Tilting joint of a record player's arm, 50,000 a year. Datum: middle of the cross pin; x right, y to the rear, z up.

- Post: its head is 14.6 mm wide at the pin and reaches z = 4. The arm tilts up 10° on it.
- Pin: 2.00 mm, 19 long, along x, with a head at its right end and a knurl under the head; loose in the post, tight in this part.
- At 10° this part must land on the post's lug, 6 mm wide: its tail edge at y = 15, z = -4.5.
- Tube: 6.35 mm, along y, its end at y = -12.
- Lifter: a rib at y = -19 to -20 rises under the arm from z = -4.9 with about 0.5 N, at any swing angle.
- Three thin wires leave the tube and drop into a hole at (-12, 4, -12). They should be hidden.
- The lid's lining is at z = 11.5.

A light hollow cap does all this, so it is moulded in ABS and open below. Walls are about 1.7 mm. Slides form the tube's socket and the pin's holes.

- **Body:** 19 mm wide outside and 15.6 inside at its lower edge, about 0.4 mm clear of the post on each side at the pin. Its lower rear edge is the tilt stop.
- **Pin holes:** 1.99 mm in both side walls, a close fit on the 2.00 mm pin. Moulded holes vary by more than that 0.01 mm, so it is the knurl, biting into the right wall, that keeps the pin in.
- **Sleeve:** 9 mm across and reaching y = -26. The tube's socket is 6.41 mm wide and 14 deep, with room for glue. The underside is flat, about 8.8 mm wide, at z = -4.5, so the lifter's rib meets a plain face with 0.4 mm of gap.
- **Wires:** a 4 mm bore leads them from the tube into the cap. A hollow wing on the left covers their drop.

The top is at z = 8.5, 3 mm under the lid.

The part in FreeCAD (millimetres):

```python
"""Arm housing. The origin is the cross pin's middle."""

import math

import FreeCAD as App
import Part
from FreeCAD import Vector

TUBE_D = 6.35
TUBE_FROM = 12
SLEEVE_R = 4.5
SLEEVE_END = 26
WING_Z = -2
TUBE_BORE = TUBE_D + 0.06
WIRE_BORE = 4
ARM_PIN_HOLE = 1.99

X = Vector(1, 0, 0)
Y = Vector(0, 1, 0)
Z = Vector(0, 0, 1)


def wedge(length, width, top_length, top_width, height):
    """Rectangular frustum standing on the origin."""
    solid = Part.makeWedge(
        -length / 2, 0, -width / 2, -top_width / 2, -top_length / 2,
        length / 2, height, width / 2, top_width / 2, top_length / 2,
    )
    return solid.rotated(Vector(), X, 90)


def block(x, y, length, width, z0, z1, r=0, draft=1.5):
    """Rectangular pad or pocket, to size at z0 and narrowing by the draft toward z1."""
    height = abs(z1 - z0)
    inset = height * math.tan(math.radians(draft))
    if r:
        # Two crossing wedges, with a quarter cone in each corner
        cx, cy = length / 2 - r, width / 2 - r
        along = wedge(length, 2 * cy, length - 2 * inset, 2 * cy, height)
        across = wedge(2 * cx, width, 2 * cx, width - 2 * inset, height)
        corners = [
            Part.makeCone(r, r - inset, height, Vector(), Z, 90)
            .rotated(Vector(), Z, 90 * i)
            .translated(Vector(sx * cx, sy * cy, 0))
            for i, (sx, sy) in enumerate([(1, 1), (-1, 1), (-1, -1), (1, -1)])
        ]
        solid = along.multiFuse([across] + corners).removeSplitter().Solids[0]
    else:
        solid = wedge(length, width, length - 2 * inset, width - 2 * inset, height)
    if z1 < z0:
        solid = solid.rotated(Vector(), X, 180)
    return solid.translated(Vector(x, y, z0))


housing = block(0, 2.5, 19, 25, WING_Z, 8.5, 1.5)
top = max(housing.Faces, key=lambda face: face.CenterOfMass.z)
housing = housing.makeFillet(1, top.Edges)
housing = housing.multiFuse([
    block(0, 2.5, 19, 25, WING_Z, -SLEEVE_R, 1.5),
    block(-15, -1.5, 14, 26, WING_Z, 7.5, 1.5),
])

# Sleeve, with flanks down to the flat underside
side = [(SLEEVE_R, 0), (SLEEVE_R + 0.1, WING_Z), (SLEEVE_R - 0.1, -SLEEVE_R)]
flanks = Part.makePolygon(
    [Vector(x, -9, z) for x, z in side + [(-x, z) for x, z in side[::-1]]]
)
arc = Part.Arc(
    Vector(-SLEEVE_R, -9, 0), Vector(0, -9, SLEEVE_R), Vector(SLEEVE_R, -9, 0)
)
profile = Part.Face(Part.Wire(flanks.Edges + [arc.toShape()]))
sleeve = profile.extrude(Vector(0, -(SLEEVE_END - 9), 0))
housing = housing.fuse(sleeve).removeSplitter()

# Pockets
housing = housing.cut(block(0, 2.5, 15.6, 21.6, -SLEEVE_R, 6.8))
housing = housing.cut(block(-15, -1.5, 10.6, 22.6, WING_Z, 5.8))

# Tube socket, wire bore and cross pin hole
housing = housing.cut(
    Part.makeCylinder(TUBE_BORE / 2, 20, Vector(0, -TUBE_FROM, 0), -Y)
)
housing = housing.cut(
    Part.makeCylinder(WIRE_BORE / 2, 10, Vector(0, -TUBE_FROM - 5, 0), Y)
)
housing = housing.cut(Part.makeCylinder(ARM_PIN_HOLE / 2, 22, Vector(-11, 0, 0), X))

result = housing.removeSplitter()
Part.show(result)
```
